- Carries a camera and a line laser beside a welding torch, in fixed relation, behind glass. 200 a year.
- Datum: the bracket's round 4 mm pin, 4 mm high; x forward, y across from the torch's plane; mm.
- Bracket: diamond pin at x=48, M5 threads at x=9 and x=39, all on y=0.
- Camera: 46 long, 30 wide, 30 high; front at x=121, y=-84, turned 20° toward the laser.
- Laser: 53 long, 26 wide, 28 high; front at x=125, y=38, looking straight ahead.
- Both: optical axis 15 above their feet, two M3 threads below, 26 and 39 behind the front.
- Windows: 25×2 glass on a 1.5 O-ring, pressed by a spatter shield on three M3 screws.
- A flat lid with rubber gasket on top; an M12×1.5 cable gland.
- Spatter, dust, arc heat.

The angle between camera and laser is the measurement, so one solid piece should hold both. The housing is milled from a 6061 block, with all optics and pin holes in the same 4 mm floor. The pins stand just as high as the floor is thick.

Laser and camera sit 122 mm apart across the torch, but only the camera needs room far out on its side. The outline is therefore an L: a main body of 165 x 120 mm, and a pod of 72 x 66 mm for the camera. The gland enters the pod's back, turned away from the arc.

Walls are 8 mm. That takes the lid's M3 threads with 2.5 mm on each side, and five turns of the gland's thread. In front, glass and squeezed O-ring take 3.2 mm, and a shoulder of 4.8 mm stays behind them. The room inside is 32.2 mm high, for a 30 mm camera.

The part in CadQuery (millimetres):

```python
"""Sensor housing. x = 0 is its back, 31 behind the brief's round pin, and z = 0 is its underside."""

import math
import cadquery as cq


def polar(radius, angle, about=(0, 0)):
    return about[0] + radius * math.cos(math.radians(angle)), about[1] + radius * math.sin(math.radians(angle))


PITCH = {3: 0.5}
CLEAR = {3: 3.4, 5: 5.5}
GASKET_SET = 0.8
SENSOR_L = 165
SENSOR_W = 120
SENSOR_H = 40
POD_L = 72
POD_W = 66
POD_X = SENSOR_L - POD_L
SENSOR_WALL, SENSOR_FLOOR, SENSOR_LID = 8, 4, 3
CAMERA_AT, CAMERA_TOE, LASER_AT = (152, -84), 20, (156, 38)
SENSOR_SCREWS = (40, 70)
SENSOR_PINS = (31, 79)


def sensor_outline(inset=0):
    """x runs along the line of sight."""
    a, b, half = inset, SENSOR_L - inset, SENSOR_W / 2 - inset
    return [(a, half), (a, -half), (POD_X + inset, -half), (POD_X + inset, -half - POD_W), (b, -half - POD_W), (b, half)]


SENSOR_TOP, LENS_Z, LENS_D, GLASS_D, GLASS_T = SENSOR_H - SENSOR_LID - GASKET_SET, SENSOR_FLOOR + 15, 20, 25, 2
SENSOR_RIM, GLAND_SPOT, GLASS_CORD = SENSOR_WALL / 2, (-100, LENS_Z), 1.5
GLASS_SEAT = SENSOR_L - GLASS_T - 0.8 * GLASS_CORD  # the shield presses each window on an O-ring
LID_SCREWS = [
    (SENSOR_RIM, -46),
    (SENSOR_RIM, 46),
    (75, SENSOR_W / 2 - SENSOR_RIM),
    (145, SENSOR_W / 2 - SENSOR_RIM),
    (80, SENSOR_RIM - SENSOR_W / 2),
    (SENSOR_L - SENSOR_RIM, -25),
    (110, SENSOR_RIM - SENSOR_W / 2 - POD_W),
    (148, SENSOR_RIM - SENSOR_W / 2 - POD_W),
]
OPTICS_SPOTS = (-39, -26)
OPTICS_SCREWS = [polar(x, CAMERA_TOE, CAMERA_AT) for x in OPTICS_SPOTS] + [(LASER_AT[0] + x, LASER_AT[1]) for x in OPTICS_SPOTS]
SHIELD_SPOTS = [(y, LENS_Z) for y in (19, -61, -99)]
LENSES = [(y, LENS_Z) for y in (CAMERA_AT[1] + 4, LASER_AT[1])]

# Body and cavity
cavity = (
    cq.Workplane("XY", origin=(0, 0, SENSOR_FLOOR))
    .polyline(sensor_outline(SENSOR_WALL)).close()
    .extrude(SENSOR_TOP - SENSOR_FLOOR)
    .edges("|Z").fillet(7)
)
housing = (
    cq.Workplane("XY")
    .polyline(sensor_outline()).close()
    .extrude(SENSOR_TOP)
    .edges("|Z").fillet(6)
    .cut(cavity)
)

# Blind M3 threads for the lid, each with its drill point
tap_depth = 8
drill = 3 - PITCH[3]
drill_depth = tap_depth + 2 * PITCH[3]
tap = (
    cq.Workplane("XZ")
    .polyline([
        (0, 0),
        (3 / 2, 0),
        (3 / 2, -tap_depth),
        (drill / 2, -tap_depth),
        (drill / 2, -drill_depth),
        (0, -drill_depth - 0.3 * drill),
    ])
    .close()
    .revolve(360, (0, 0), (0, 1))
    .val()
)
lid_taps = (
    cq.Workplane("XY", origin=(0, 0, SENSOR_TOP))
    .pushPoints(LID_SCREWS)
    .eachpoint(lambda place: tap.moved(place))
)
housing = housing.cut(lid_taps)

# Holes through the floor
floor = cq.Workplane("XY", origin=(0, 0, SENSOR_FLOOR))
housing = (
    housing.copyWorkplane(floor)
    .pushPoints(OPTICS_SCREWS).hole(CLEAR[3], SENSOR_FLOOR)
    .copyWorkplane(floor)
    .pushPoints([(x, 0) for x in SENSOR_SCREWS]).hole(CLEAR[5], SENSOR_FLOOR)
    .copyWorkplane(floor)
    .pushPoints([(x, 0) for x in SENSOR_PINS]).hole(4, SENSOR_FLOOR)
)

# Windows and shield screws in the front, cable gland in the back of the pod
front = cq.Workplane("YZ", origin=(SENSOR_L, 0, 0))
gland_wall = cq.Workplane("YZ", origin=(POD_X + SENSOR_WALL, 0, 0))
housing = (
    housing.copyWorkplane(front)
    .pushPoints(LENSES)
    .cboreHole(LENS_D, GLASS_D, SENSOR_L - GLASS_SEAT, SENSOR_L - GLASS_SEAT + SENSOR_WALL)
    .copyWorkplane(front)
    .pushPoints(SHIELD_SPOTS).hole(3, SENSOR_WALL + 2.5 * PITCH[3])
    .copyWorkplane(gland_wall)
    .pushPoints([GLAND_SPOT]).hole(12, SENSOR_WALL)
)

result = housing
```
